- Pushes the left half of a robot vacuum's bumper outward and lets it give when it hits something.
- Datum: robot's centre and top face; angles from the nose toward the left, z toward the floor.
- Fixing: two bosses for 2.2 mm screws at 32.5°, radius 141.5, 7.2 mm apart across that line, with their faces at z 19.
- From there it must pass an opening 15 mm wide, from z 17.9 to z 21, in the body's wall, whose outside is at radius 149.2.
- The bumper's inner wall stands at radius 157.5 and moves back 3.5 mm.
- Force on the bumper: 1.5 to 2.5 N at rest, 4 N at most at full travel.
- It must still push when screws and bumper have some play.
- Damp air, and some 100,000 knocks in its life.
- 100,000 pieces a year.

There are only 8 mm between body and bumper, so a coil spring has little room. A flat blade lying along the gap has plenty of length.

The strip is 301 stainless, 0.46 mm thick, stamped and bent. A foot 14 mm wide takes both screws, passes the opening and turns down outside the wall. From it an 8 mm blade runs toward the nose and touches the bumper 46 mm from the foot's centre.

With 42.4 mm from screw to contact, stiffness is 3 × 190,000 × 0.065 / 42.4³ = 0.49 N/mm. The blade is bent outward at its root, 6° further when free than as it sits. That is 3.8 mm of preload, far more than any play: 1.8 N at rest and 3.5 N at full travel.

Stress at the root then reaches about 530 MPa, roughly half the yield of spring-hard strip. That holds only for a smooth root: in a sharp inner corner between the blade and the turned-down part of the foot, the stress could double to 1,060 MPa, about the yield, and a crack could start within the 100,000 knocks. So that corner is rounded to 1.5 mm, a fifth of the blade's width, which keeps the rise to some 40 %: 1.4 × 530 = 740 MPa at full travel and 380 at rest, or 560 ± 180. With a strength of 1,300 MPa and a fatigue limit of 40 % of that, the strip bears 520 × (1 − 560 / 1,300) = ± 300 MPa. The tip is bent back by 35°, so a rounded crest slides on the bumper and no edge digs in.

The model, in CadQuery:

```python
"""Left leaf, drawn as it sits. The origin is at the foot, level with the bosses' faces: z 19, radius 149.4, 32.5 degrees from the nose.
y points outward, z toward the floor, and the blade runs toward -x, to the nose."""

from math import cos, radians, sin
import cadquery as cq

CLEAR = 2.5
LEAF_T = 0.46
LEAF_W = 8
LEAF_L = 46
LEAF_BEND = 2.8
LEAF_CORNER = 1.5  # between foot and blade, where a sharp corner would crack
LEAF_SCREW_R = 141.5
LEAF_R = 149.4
LEAF_FOOT_W, LEAF_HOLES = 14, (-3.6, 3.6)


def outline(*corners):
    """A polygon of corners (x, y) or, rounded, (x, y, radius)."""
    sketch = cq.Sketch().polygon([c[:2] for c in (*corners, corners[0])])
    for x, y, r in (c for c in corners if len(c) > 2):
        sketch = sketch.reset().vertices(cq.selectors.NearestToPointSelector((x, y, 0))).fillet(r)
    return sketch.reset()


def polar(r, angle, centre=(0, 0)):
    return centre[0] + r * cos(radians(angle)), centre[1] + r * sin(radians(angle))


LEAF_FOOT, LEAF_NECK, LEAF_TIP, LEAF_TIP_ANGLE = 12, 5, 6, 35
LEAF_ROOT = 10
LEAF_LIFT = 2  # degrees at the root as it sits; the free leaf is made with 8
LEAF_CREST = polar(LEAF_T, 90 + LEAF_LIFT, polar(LEAF_L - LEAF_ROOT, LEAF_LIFT, (LEAF_ROOT, 0)))

inside, outside = LEAF_BEND, LEAF_BEND + LEAF_T  # bend radii
tip_direction = LEAF_LIFT - LEAF_TIP_ANGLE
tip = polar(LEAF_TIP, tip_direction, LEAF_CREST)
root_inner = polar(LEAF_T / cos(radians(LEAF_LIFT / 2)), 90 + LEAF_LIFT / 2, (LEAF_ROOT, 0))
crest_inner = polar(LEAF_T / cos(radians(LEAF_TIP_ANGLE / 2)), LEAF_LIFT - LEAF_TIP_ANGLE / 2 - 90, LEAF_CREST)

foot = (
    cq.Workplane("YZ", origin=(-LEAF_FOOT_W / 2, 0, 0))
    .placeSketch(
        outline(
            (-LEAF_FOOT, -LEAF_T),
            (LEAF_T, -LEAF_T, outside),
            (LEAF_T, LEAF_NECK + 1),
            (0, LEAF_NECK + 1),
            (0, 0, inside),
            (-LEAF_FOOT, 0),
        )
    )
    .extrude(LEAF_FOOT_W)
)
blade = (
    cq.Workplane("XY", origin=(0, 0, LEAF_NECK))
    .placeSketch(
        outline(
            (-LEAF_FOOT_W / 2, 0),
            (LEAF_ROOT, 0, outside),
            (*crest_inner, inside),
            polar(LEAF_T, tip_direction - 90, tip),
            tip,
            (*LEAF_CREST, outside),
            (*root_inner, inside),
            (-LEAF_FOOT_W / 2, LEAF_T),
        )
    )
    .extrude(LEAF_W)
)
holes = (
    cq.Workplane("XY", origin=(0, 0, -1))
    .pushPoints([(x, LEAF_SCREW_R - LEAF_R) for x in LEAF_HOLES])
    .circle(CLEAR / 2)
    .extrude(2)
)

spring = (
    foot.union(blade)
    .edges(cq.selectors.NearestToPointSelector((LEAF_FOOT_W / 2, LEAF_T / 2, LEAF_NECK)))
    .fillet(LEAF_CORNER)
    .cut(holes)
)

result = spring.mirror("YZ")
```
